- Brings nitrogen to the air valve that starts a vacuum generator. The site's pipe joins a port that looks up, but the valve is fed from below.
- Datum: the lower end face of a check valve that looks down. Weld end 6.35 outside, bore 4.6.
- The inlet port's gland has the same weld end, also looking down, 278.6 above the datum. Its axis is 43.6 to the left and 20 behind.
- A clip holds the line under the port: an eye of 6.5, 12 long, its middle 259.4 above the datum. The tube is threaded through before the port is welded on.
- A gas detector's top is 130 below the datum.
- Orbital welds; the head needs 12 of straight tube.
- Clean nitrogen at 6 bar, 90 standard litres a minute. Helium leakage 1e-9 atm cc/s at most.
- 200 a year.

Both weld ends look down, so the line has to be a U. The axes are 48 apart (the root of 43.6² + 20²), and a single half circle of 24 radius spans that exactly. The U lies in the slanted plane through both axes, so it needs no second bend and no fitting, only the two end welds.

- **Short leg:** 12 straight, just what the weld head needs. The U's lowest point is then 39 under the datum, well above the detector.
- **Long leg:** 290.6 straight. It slides through the clip's eye with 0.15 of play, and 13 of it stands above the clip for the weld.
- **Tube:** 316L, 6.35 x 0.9, to match both weld ends. At 6 bar gauge the flow is 13 litres a minute of real volume (90 / 7), or 13 m/s in the 4.55 bore.

The model, in build123d:

```python
"""Drive tube, drawn upside down: the origin is the middle of the check valve's end face, z points down and x toward the port's leg."""

from collections import namedtuple
from build123d import *

Seal = namedtuple("Seal", "tube bore bead thread pitch nose mouth neck flats nut retainer gasket_bore")
QUARTER = Seal(tube=6.35, bore=4.6, bead=7.85, thread=14.29, pitch=1.411, nose=12.2,
               mouth=12.7, neck=8.9, flats=19.05, nut=20.6, retainer=12.7, gasket_bore=5.6)
HALF = Seal(tube=12.7, bore=10.2, bead=14.5, thread=22.23, pitch=1.814, nose=19.4,
            mouth=14.2, neck=15.3, flats=27, nut=22.4, retainer=20.1, gasket_bore=11.2)
MAIN = Seal(tube=19.05, bore=15.75, bead=22, thread=31.75, pitch=1.411, nose=28.5,
            mouth=19, neck=22.3, flats=38.1, nut=28.4, retainer=29, gasket_bore=16.8)
STICK_LINE = HALF._replace(tube=9.53, bore=7.7)  # 3/8 tube with 1/2 face seals
TUBE_WALLS = {QUARTER: 0.9, STICK_LINE: 0.9, MAIN: 1.6}
GASKET_T = 0.7
LONG_GLAND = 28
HALF_GLAND = 24
REDUCING_GLAND = 30
WELD_CHECK_L = 31.5
Valve = namedtuple("Valve", [
    "seal", "half",  # the ends, and from the middle to their beads
    "long", "wide", "base", "top", "holes",  # the block, and where its two threads lie from the middle
    "neck", "pitch",  # the thread for the bonnet nut
    "cavity", "chamber", "ledge",  # the diaphragm's outside, its free width and the height of its rim
    "foil", "preload", "crown",  # its thickness, how much higher its dome is formed than it sits open, its button's crown
    "port", "seat", "outlet",  # the seat's bore and outside, and the drilling beside it
    "bedding",  # how far the shut foil sinks into the seat: 20 to 30 MPa on PCTFE that yields at 40
    "stem", "lead", "turns", "set_screw",  # the stem's thread, its turns from open to shut, and the handle's screw
    "flats", "bonnet", "handle_d", "height"])
STICK_VALVE = Valve(HALF, half=41.5, long=44, wide=36, base=16, top=15, holes=10, neck=34, pitch=1.5,
                    cavity=30, chamber=27, ledge=23, foil=0.15, preload=0.1, crown=0.3, port=9, seat=12.5, outlet=6,
                    bedding=0.1, stem=10, lead=1, turns=0.75, set_screw=4, flats=38, bonnet=46, handle_d=40, height=68)
GEN_INLET_Z = -7.5
GEN_Z = 1580
DRIVE_DROP = 12
DRIVE_BEND = 24
REG_Z = 1314
BRANCH_OFF = 245
INSTRUMENT_RISE = 27
Tee = namedtuple("Tee", "block reach")
STICK_TEE = Tee(13, 15.5)
STICK_SPAN = STICK_VALVE.half + GASKET_T + HALF_GLAND
OUTLET_VALVE_Z = REG_Z + BRANCH_OFF + INSTRUMENT_RISE + STICK_TEE.reach + STICK_SPAN
OUTLET_Z = OUTLET_VALVE_Z + STICK_VALVE.half
DRIVE_VALVE_Z = GEN_Z + GEN_INLET_Z - STICK_SPAN
DRIVE_FROM = DRIVE_VALVE_Z - STICK_VALVE.half - GASKET_T - REDUCING_GLAND - WELD_CHECK_L


def tube_section(seal):
    with BuildSketch() as section:
        Circle(seal.tube / 2)
        Circle(seal.tube / 2 - TUBE_WALLS[seal], mode=Mode.SUBTRACT)
    return section.sketch


with BuildPart() as tube:
    with BuildLine(Plane.XZ) as path:
        Line((0, 0), (0, DRIVE_DROP))
        CenterArc((DRIVE_BEND, DRIVE_DROP), DRIVE_BEND, 180, -180)
        Line((2 * DRIVE_BEND, DRIVE_DROP), (2 * DRIVE_BEND, DRIVE_FROM - OUTLET_Z + LONG_GLAND))
    sweep(tube_section(QUARTER), path.wire())

result = tube.part
```
